We need the frame that holds a serving tray on the robot's two hands. Positions are from the tray's middle.

It is held by four M6 studs: 197 to each side and 88 behind, and 183 to each side and 34.5 ahead. The tray's floor is 436 by 261, and its walls lean out by 12 over their height of 20. It lies on eight soft pads, 28 across and 5 thick: one round each stud, the others at 164 to each side, 110 ahead and behind. Staff lift it straight off, yet it mustn't slide when the robot brakes.

Welded underneath are a sensor rail, 406 long and 20 deep, centred 128 ahead, and two ribs, 12 high, at 164 to each side. A splitter box, 70 by 26, sticks on below, 61 to one side and 78 ahead.

Load: 12 kg of tray, cover and food, and 100 N on the front edge, 165 ahead. Food spills daily. 150 a year.

Spills and daily wiping call for stainless, and 150 a year for laser cutting and folding. I use one sheet of 304, 2 mm thick, brushed.

The flat is 425 by 250, just deep enough to support the pads at 110 ahead and behind. A window of 310 by 150 saves 0.7 kg. It is set 25 to the rear, which leaves a 75 mm strip in front for the splitter.

Beside the window, at the front studs, 57 mm of sheet remain on each side, less a 7 mm hole. A guest's 100 N acts 130 ahead of them: 6.5 N m a side, which would put nearly 200 MPa in the sheet alone. The ribs underneath take that.

Six folded clips, 40 wide, locate the tray: one at each end, two in front and two behind. They lean out like its walls, with about 0.8 mm of play a side, so the tray finds its place as it is lowered and lifts straight off. The rear pair reaches nearly to the rim. The clips' corners are rounded to 4 for the hands that wipe them.

The part in OpenSCAD (millimetres):

```openscad
// Carrier. A stainless frame with six clips that locate the tray, built about the tray's middle.

$fn = 96;
eps = 0.01;

MAST = 30;
MAST_Y = -5;
BAR = 40;
BAR_PAD_T = 6;
ARM_X = 228;
TOE_IN = 6.5;
ARM_Y = MAST_Y + MAST / 2 + BAR_PAD_T + BAR / 2;
STUDS = [272, 395];
TRAY_Y = -322;
TRAY_W = 530;
TRAY_D = 325;
TRAY_H = 20;
TRAY_RIMS = [35, 20];
TRAY_SLOPE = 12;
CARRIER_T = 2;
BUFFER_T = 5;
SIDES = [-1, 1];

STUD_PLACES = [for (s = STUDS, side = SIDES)
    [side * (ARM_X - s * sin(TOE_IN)), ARM_Y - s * cos(TOE_IN)]];
TRAY_WELL = [TRAY_W, TRAY_D] - 2 * TRAY_RIMS;
TRAY_FLOOR = [for (w = TRAY_WELL) w - 2 * TRAY_SLOPE];
CARRIER_WINDOW = [0, 25, 310, 150, 20];
CLIP_W = 40;
CLIP_H = 12;
REAR_CLIP_H = 23.5;  // the rear clips reach up to the tray's rim
CLIP_X = 122;
CLIP_OUT = 2;
CLIP_R = 4;

lean = TRAY_SLOPE / TRAY_H;
rise = atan2(1, lean);
knees = [for (w = TRAY_FLOOR) w / 2 + CLIP_OUT - lean * (BUFFER_T + CARRIER_T / 2)];

// A rounded rectangle.
module opening(x, y, width, length, radius) {
    translate([x, y])
        offset(r = radius)
            square([width - 2 * radius, length - 2 * radius], center = true);
}

// The section of a folded strip, from its knee and its tip on the middle line.
module folded(knee, tip, thickness, radius) {
    steps = 16;
    centre = [knee - (radius + thickness / 2) * tan(rise / 2), thickness + radius];
    out = [sin(rise), -cos(rise)] * thickness / 2;
    polygon([
        [knee - 8, 0],
        for (i = [0 : steps])
            let (a = rise * i / steps)
            centre + (radius + thickness) * [sin(a), -cos(a)],
        tip + out,
        tip - out,
        for (i = [steps : -1 : 0])
            let (a = rise * i / steps)
            centre + radius * [sin(a), -cos(a)],
        [knee - 8, thickness]
    ]);
}

// A clip that leans out along +x, with its top corners rounded.
module clip(knee, high) {
    tip = [knee + lean * high, CARRIER_T / 2 + high];
    difference() {
        rotate([90, 0, 0])
            linear_extrude(CLIP_W, center = true)
                folded(knee, tip, CARRIER_T, CARRIER_T);
        translate([tip[0], 0, tip[1]])
            rotate([0, -rise, 0])
                linear_extrude(CARRIER_T + 2 * eps, center = true)
                    for (side = [0, 1])
                        mirror([0, side])
                            translate([-CLIP_R, CLIP_W / 2 - CLIP_R])
                                difference() {
                                    square(CLIP_R + eps);
                                    circle(CLIP_R);
                                }
    }
}

pair = [-CLIP_X, CLIP_X];

union() {
    linear_extrude(CARRIER_T)
        difference() {
            opening(0, 0, 2 * knees[0] - 8, 2 * knees[1] - 8, 10);
            opening(CARRIER_WINDOW[0], CARRIER_WINDOW[1], CARRIER_WINDOW[2],
                    CARRIER_WINDOW[3], CARRIER_WINDOW[4]);
            for (p = STUD_PLACES)
                translate([p[0], p[1] - TRAY_Y])
                    circle(d = 7);
        }

    // turn, knee, places, high
    for (c = [[0, knees[0], [0], CLIP_H],
              [180, knees[0], [0], CLIP_H],
              [90, knees[1], pair, REAR_CLIP_H],
              [270, knees[1], pair, CLIP_H]])
        for (at = c[2])
            rotate([0, 0, c[0]])
                translate([0, at, 0])
                    clip(c[1], c[3]);
}
```
